Two levers come out through the end of a cup gripper, and milk can run in beside them. Close that window with one part. Its datum is the window's centre, x across and y along.

When shut, each lever's stem fills 15 mm in x and runs from 2 to 7 mm in y, one on each side of centre. To open, the stems swing 21° outward about pivots 16 mm out in y and 10 mm below; at the window they move 4 to 5 mm, as each lever bends outward to its pivot just below it. The window in the cover is 16 × 28 mm. Under it, a slot 15.2 mm wide for the levers runs right across the frame in y, and along it a seat 21 mm wide, at least 37 mm long and 0.8 mm deep. The cover screws down flat on the frame.

The levers have only 12 N at the fingertips to spare for gripping, so drag must be small. Hot milk, steam, wet cloths, about 300 cups a day. 1,500 a year.

The part must follow a moving stem with almost no force, so it should bend and not slide. One piece of 1 mm silicone sheet does this and stands hot milk. A steel-rule die cuts it in one stroke.

The sheet is 20.6 × 36 mm and drops into the frame's seat. That is 0.8 mm deep, so the cover squeezes the sheet by 0.2 mm and holds it along both long edges; no screws or glue are needed.

Each stem has an opening 4.8 mm long in y for its 5 mm thickness, so the rubber hugs it on both faces when shut. From the opening's outer edge two slits, each 1 mm wide, run 7 mm outward to the end of the window. They leave a flap 15 mm wide, which the stem folds aside as it opens; a gap of about 4 mm then stays open behind the stem. The slits lie almost wholly over the frame's solid edge.

CAD program (CadQuery, mm):

```python
"""Gripper wiper."""

import cadquery as cq

LEVER_H = 15
STEM_Y = 7
STEM_T = 5
WINDOW_W = 28
WIPER_W = 20.6
WIPER_L = 36
WIPER_T = 1
WIPER_SLIT = 1


def wiper_openings():
    """Each hugs a lever's stem; two slits, which lie over the frame, leave a flap that the stem folds aside as it opens."""
    flap, slit = LEVER_H / 2, LEVER_H / 2 + WIPER_SLIT
    inner, outer, root = STEM_Y - STEM_T + 0.1, STEM_Y - 0.1, WINDOW_W / 2
    half = [(slit, inner), (slit, root), (flap, root), (flap, outer)]
    return [[(side * x, side * y) for x, y in half + [(-x, y) for x, y in half[::-1]]] for side in (1, -1)]


wiper = (
    cq.Workplane("XY")
    .box(WIPER_W, WIPER_L, WIPER_T, centered=(True, True, False))
    .edges("|Z")
    .fillet(2)
)
for opening in wiper_openings():
    wiper = wiper.cut(cq.Workplane("XY").polyline(opening).close().extrude(WIPER_T))

result = wiper
```
